This floor plate carries a 68 kg indoor robot over wet floors and lets both drive wheels drop out downward; 200 a year. From its centre, front −y: wheels 165 × 45 at x ±190; brakes 84 long at x ±149–167; axle clamps 44 long at ±118–148; casters at radius 192, ±33° and ±147° from the front, swinging 107 diameter, on M5 feet 139 × 28; upright 12 mm shafts, tapped M6, at (±134, ±45), located here; M8 posts at (±98, ±78). M5 screws enter from above at (±64, −56/104), (±98, 15/45) and, 26 apart, radius 222 at 0°, ±60°, ±120°, where 12 mm sensor beams reach in to radius 213; from below at radius 220, ±10°, and 226, ±90°; and pass through at (±15, 219), beside a 12 mm sensor at (0, 176) and a 10 mm drain at (101, 99). There is room to radius 236.

One flat plate can carry every unit, so I laser cut it from 6 mm S235. That thickness gives the M5 screws at least six pitches of thread, and all 38 are tapped straight into the plate.

The shafts need a true pitch, which a laser-cut hole doesn't give. Each stands in a bored 12 mm seat, 3 mm deep, and the 3 mm left below takes the M6 screw's head. All four seats are bored in one set-up.

Each wheel gets a 50 × 170 mm slot, 2.5 mm clear all round. It runs into a 30 × 92 slot for the brake and a 50 × 52 slot for the clamp, so the whole unit drops straight out. About 7 mm of steel remains between brake slot and shaft seat.

The casters swing in 110 mm wells that break through the rim. The plate's radius is 234 mm. A fitter's hands go to its edges, which the laser leaves sharp. So the rim, the caster wells, the slots that run into them and the wheel openings get a 0.3 mm chamfer on both faces, cut on the mill. It doesn't reach the 28 upright edges: those of the eight points where wells meet rim, and of the 20 roughly square corners where slots meet the rim, a well or each other. These are dulled with a file. Black powder coat keeps off mop water.

The part in CadQuery (millimetres):

```python
"""Bottom plate."""

import math
import cadquery as cq


def sin(degrees): return math.sin(math.radians(degrees))


def cos(degrees): return math.cos(math.radians(degrees))


def grid(dx, dy, x=0, y=0): return [(x + i * dx / 2, y + j * dy / 2) for i in (-1, 1) for j in (-1, 1)]


def around(r, azimuths): return [(r * sin(a), -r * cos(a)) for a in azimuths]


def shifted(points, by): return [(x + by[0], y + by[1]) for x, y in points]


def swung(points, azimuths): return [(x * cos(a) - y * sin(a), x * sin(a) + y * cos(a)) for a in azimuths for x, y in points]


SIDES = (1, -1)
CLEAR = {3: 3.4, 4: 4.5, 5: 5.5, 6: 6.6, 8: 9.0}
LEAD_IN = 0.5
PLATE_CHAMFER = 0.3  # milled on the cut edges that a hand meets
SKIRT_SCREWS = around(220, (10, -10)) + around(226, (90, -90))
SIDE_SCREW_AZIMUTH = 120
PLATE_R = 234
PLATE_T = 6
TRACK = 380
WHEEL_SLOT = (50, 170, 12.5)
BRAKE_SLOT = (30, 92, 5)
BRAKE_SLOT_X = 162
AXLE_SLOT = (50, 52, 5)
AXLE_SLOT_X = 137
CASTER_R = 192
CASTER_AZIMUTHS = (-33, -147, 33, 147)
CASTER_WELL = 110
CASTERS = around(CASTER_R, CASTER_AZIMUTHS)
BRIDGE_HOLES = grid(139, 28)
POSTS = grid(196, 156)
HEM_AZIMUTHS = (0, -60, 60, -SIDE_SCREW_AZIMUTH, SIDE_SCREW_AZIMUTH)
HEM_SCREW_R, HEM_SCREW_PITCH = 222, 26
PROBE_D = 12
TAIL_SENSOR = (0, 176)
BEAM_W = 12
BEAM_PLATE_R = 213
BAY_SCREWS = grid(128, 160, 0, 24)
HOOP_Y = 30
HOOP_HOLES = grid(196, 30)
CHARGE_Y = 219
CHARGE_SCREW_PITCH = 30
CARRIAGE_X = 134
SHAFT_D = 12
SHAFT_PITCH = 90
SHAFT_SEAT = 3
DRIP_AT = (101, 99)
DRIP_D = 10


def side_slots(w, h, r, x):
    """A round-cornered slot on each side of the plate."""
    return (
        cq.Workplane("XY")
        .pushPoints([(s * x, 0) for s in SIDES])
        .box(w, h, PLATE_T, centered=(True, True, False))
        .edges("|Z")
        .fillet(r)
    )


def floor_openings():
    """Ways for the drive wheels and the swing of the casters."""
    wells = cq.Workplane("XY").pushPoints(CASTERS).circle(CASTER_WELL / 2).extrude(PLATE_T)
    return side_slots(*WHEEL_SLOT, TRACK / 2).union(wells)


CHARGE_SCREWS = [(s * CHARGE_SCREW_PITCH / 2, CHARGE_Y) for s in SIDES]
BRIDGE_SCREWS = swung(shifted(BRIDGE_HOLES, (0, -CASTER_R)), CASTER_AZIMUTHS)
HEM_HOLES = [(s * HEM_SCREW_PITCH / 2, -HEM_SCREW_R) for s in SIDES]
HEM_SCREWS, HOOP_SCREWS = swung(HEM_HOLES, HEM_AZIMUTHS), shifted(HOOP_HOLES, (0, HOOP_Y))
SHAFTS = grid(2 * CARRIAGE_X, SHAFT_PITCH)
PLATE_TAPS = BRIDGE_SCREWS + BAY_SCREWS + HOOP_SCREWS + SKIRT_SCREWS + HEM_SCREWS


def make_bottom_plate():
    """Each drive wheel drops out through its slot, with brake, axle and cap."""
    plate = (
        cq.Workplane("XY")
        .circle(PLATE_R)
        .extrude(PLATE_T)
        .cut(floor_openings())
        .cut(side_slots(*BRAKE_SLOT, BRAKE_SLOT_X))
        .cut(side_slots(*AXLE_SLOT, AXLE_SLOT_X))
    )
    for azimuth in HEM_AZIMUTHS:
        plate = plate.cut(
            cq.Workplane("XY")
            .transformed(rotate=(0, 0, azimuth))
            .center(0, -PLATE_R)
            .slot2D(2 * (PLATE_R - BEAM_PLATE_R), BEAM_W, 90)
            .extrude(PLATE_T)
        )
    plate = plate.cut(
        cq.Workplane("XY")
        .center(DRIP_AT[0], DRIP_AT[1] + DRIP_D / 2)
        .slot2D(2 * DRIP_D + 0.5, DRIP_D + 0.5, 90)
        .extrude(PLATE_T)
    )
    # rim and openings only: the screw holes come later
    plate = plate.faces("<Z or >Z").edges().chamfer(PLATE_CHAMFER)
    return (
        plate.faces(">Z")
        .workplane(origin=(0, 0, PLATE_T))
        .pushPoints(POSTS).hole(CLEAR[8])
        .pushPoints(SHAFTS).hole(CLEAR[6])
        .pushPoints(SHAFTS).cskHole(SHAFT_D, SHAFT_D + 2 * LEAD_IN, 90, depth=SHAFT_SEAT)
        .pushPoints(CHARGE_SCREWS).hole(CLEAR[5])
        .pushPoints([TAIL_SENSOR]).hole(PROBE_D + 0.5)
        .pushPoints(PLATE_TAPS).hole(5)
    )


result = make_bottom_plate()
```
